A vertical ball screw hangs from two bearings at its top. This nut clamps their inner rings and carries all that the screw lifts. Heights count from the spacer ring under it.

- Screw: M12 x 1 up to 7.5 mm, then a plain 10 mm shaft.
- Spacer: a flat land from 12.65 to 15.6 mm in diameter.
- A coupling hub, 29.6 mm across, starts at 8 mm.
- A bearing retainer with a 24 mm hole is lowered over the fitted nut. Its top ends at 3.8 mm.
- Pull: an estimated 2.6 kN when the lift runs into its upper bumpers. The screw turns both ways at 500 rpm.
- The nut must not work loose or mark the screw's thread, and must take an open spanner.
- Clean air at 15 to 40 °C with wafers close by: no rust, no flaking coating.
- 200 a year.

The nut has to hold 2.6 kN, keep its setting and pass through a 24 mm hole. I turn it from stainless 303, which needs no plating that could flake. Thread and bearing face are cut in one chucking, so the face presses evenly on the spacer.

At 22 mm outside it clears the retainer by 1 mm. Its 7 mm of height stays on the thread and leaves 1 mm under the hub. Counting half the thread's cylinder, the shear is 2600 / (0.5 × π × 12 × 7) = 20 MPa. The spacer's 65 mm² land sees 40 MPa.

Two flats, 19 mm apart, take the spanner. The M3 set screw's hole goes through a round side, where the wall is 5 mm: room for a 1 mm brass slug, which spares the thread, and a 4 mm screw. Through a flat, with 3.5 mm of wall, that screw would stand out. It is tightened before the retainer covers it.

The part in FreeCAD (millimetres):

```python
"""Locknut."""

import FreeCAD as App
import Part
from FreeCAD import Vector

JOURNAL_D = 12
LOCKNUT_D = 22
LOCKNUT_H = 7
LOCKNUT_FLATS = 19

body = Part.makeCylinder(LOCKNUT_D / 2, LOCKNUT_H)
rims = [e for e in body.Edges if isinstance(e.Curve, Part.Circle)]
body = body.makeChamfer(0.5, rims)
body = body.cut(Part.makeCylinder(JOURNAL_D / 2, LOCKNUT_H + 2, Vector(0, 0, -1)))  # M12 x 1

flats = Part.makeBox(
    LOCKNUT_FLATS, 2 * LOCKNUT_D, LOCKNUT_H + 2, Vector(-LOCKNUT_FLATS / 2, -LOCKNUT_D, -1)
)
body = body.common(flats)

# Radial hole from the bore out through the +y side
drill = Part.makeCylinder(3 / 2, LOCKNUT_D / 2 + 1, Vector(0, 0, LOCKNUT_H / 2), Vector(0, 1, 0))
result = body.cut(drill).removeSplitter()

Part.show(result)
```
